This wheel gives a reducer's output shaft its torque: 194 N m running, 388 N m at starts, in both directions at 141 rpm. Take the hub's front face as datum.

- Driving pinion: 15 teeth, module 2, left-hand helix of 13.26 degrees, profile shift +0.3, teeth at 3 to 45 mm, centre distance 75 mm. Reduction 3.87.
- Shaft: seat 40.015 mm, key 12 x 8 x 45 mm, 5 mm deep in the shaft. A 48 mm collar stops the hub at 48 mm; a 46 mm spacer bears on the datum face.
- The wheel enters the housing alone through an opening of 128 x 58 mm, and the shaft is then pushed through it. Warming to 150 °C is allowed.
- The maker makes 4,000 a year and cannot finish flanks after hardening.

Flank pressure governs. The teeth carry 194 N m / 59.6 mm = 3.3 kN, and over a 40 mm face the nominal stress is about 690 N/mm². Nitrided 31CrMoV9 stands about 1,250, which leaves a margin for shocks and small lead errors: at starts, 388 N m raise the stress to 690 x √2 = 976 N/mm². Nitriding needs no quench, so the hobbed flanks can stay as cut.

The wheel has 58 right-hand teeth with a shift of -0.3 to match the pinion. It is 122 mm across and passes the opening with 3 mm on each side.

The blank is forged with a 16 mm web between dished sides, which saves steel and turning. The hub, 62 mm across at the web and 48 long, holds the full key at 98 N/mm² and leaves about 5 mm at the keyway's corners. The 40 mm bore grips the shaft by 0.015 mm; warmed by 130 K it has 0.045 mm of play, so the shaft goes through in one push.

The part in CadQuery (millimetres):

```python
"""Output wheel."""

import cadquery as cq
from math import acos, atan, cos, degrees, pi, radians, sin, tan

CENTRES = 75  # from the wheel's axis to the driving pinion's
BACKLASH = 0.07  # off each tooth
BREAK = 0.5  # chamfer on turned edges
TOOTH_LEAD = 1

# the gear
pinion, teeth = 15, 58
module = 2
shift = -0.3
helix = degrees(acos(module * (pinion + teeth) / (2 * CENTRES)))  # right-handed if positive
width = 40
pitch_r = module * teeth / 2 / cos(radians(helix))
tip_r = pitch_r + module * (1 + shift)
lead = 2 * pi * pitch_r / tan(radians(helix))

# the blank
bore = 40
hub_d = 62
hub_length = 48
teeth_from = 4
rim_d = 100
web = 16
keyway = (12, 23.3)  # width, and from the axis to its floor
FORGE_DRAFT = 7

middle = teeth_from + width / 2


def revolved(points):
    """A solid about z from (r, z)."""
    return cq.Workplane("XZ").polyline(points).close().revolve(360, (0, 0, 0), (0, 1, 0))


def tooth_gap():
    """The section of what the hob takes; the gap lies on x."""
    pressure = atan(tan(radians(20)) / cos(radians(helix)))
    base, root, outside = pitch_r * cos(pressure), tip_r - 2.25 * module, tip_r + 0.2

    def involute(angle):
        return tan(angle) - angle

    def half(r):
        at_pitch = (pi / 2 - 2 * shift * tan(radians(20)) + BACKLASH / module) / teeth
        return at_pitch - involute(pressure) + involute(acos(min(1, base / r)))

    radii = [root + (outside - root) * k / 5 for k in range(6)]
    left, right = (
        [(r * cos(half(r)), side * r * sin(half(r))) for r in radii] for side in (1, -1)
    )
    outline = (
        cq.Workplane("XY")
        .moveTo(*right[0])
        .spline(right[1:], includeCurrent=True)
        .threePointArc((outside, 0), left[-1])
        .spline(left[-2::-1], includeCurrent=True)
        .threePointArc((root, 0), right[0])
        .close()
    )
    return cq.Face.makeFromWires(outline.val(), [])


# The section wound along the gear's face, unturned at its middle
gap = tooth_gap()
gaps = [gap.rotate((0, 0, 0), (0, 0, 1), 360 * k / teeth) for k in range(teeth)]
disc = cq.Face.makeFromWires(
    cq.Wire.makeCircle(tip_r, cq.Vector(0, 0, 0), cq.Vector(0, 0, 1)), []
)
section = disc.cut(*gaps).Faces()[0].outerWire()
twist = 360 * width / lead
toothed = (
    cq.Workplane("XY")
    .add(section)
    .toPending()
    .twistExtrude(width, twist)
    .rotate((0, 0, 0), (0, 0, 1), -twist / 2)
    .translate((0, 0, middle - width / 2))
)
hub = cq.Workplane("XY").circle(hub_d / 2 + 4).extrude(hub_length)

# The two forged hollows between hub and rim
slope = hub_length * tan(radians(FORGE_DRAFT))
floor = middle + web / 2
dish_section = (
    cq.Sketch()
    .polygon([
        (hub_d / 2, floor),
        (rim_d / 2, floor),
        (rim_d / 2 + slope, floor + hub_length),
        (hub_d / 2 - slope, floor + hub_length),
        (hub_d / 2, floor),
    ])
    .vertices("<Y")
    .fillet(4)
)
dish = cq.Workplane("XZ").placeSketch(dish_section).revolve(360, (0, 0, 0), (0, 1, 0))

# chamfer on the ends of the teeth
face = middle + width / 2
chamfer = revolved([
    (tip_r - TOOTH_LEAD - 1, face + 1),
    (tip_r + 1, face + 1),
    (tip_r + 1, face - TOOTH_LEAD - 1),
])

r, end = bore / 2, hub_length
bore_cut = revolved([
    (0, 0), (r + BREAK, 0), (r, BREAK), (r, end - BREAK), (r + BREAK, end), (0, end),
])
keyway_cut = cq.Workplane("XY").box(keyway[1], keyway[0], end, centered=(False, True, False))

result = (
    toothed.union(hub)
    .cut(dish)
    .cut(dish.mirror("XY", (0, 0, middle)))
    .cut(chamfer)
    .cut(chamfer.mirror("XY", (0, 0, middle)))
    .cut(bore_cut.union(keyway_cut))
)
```
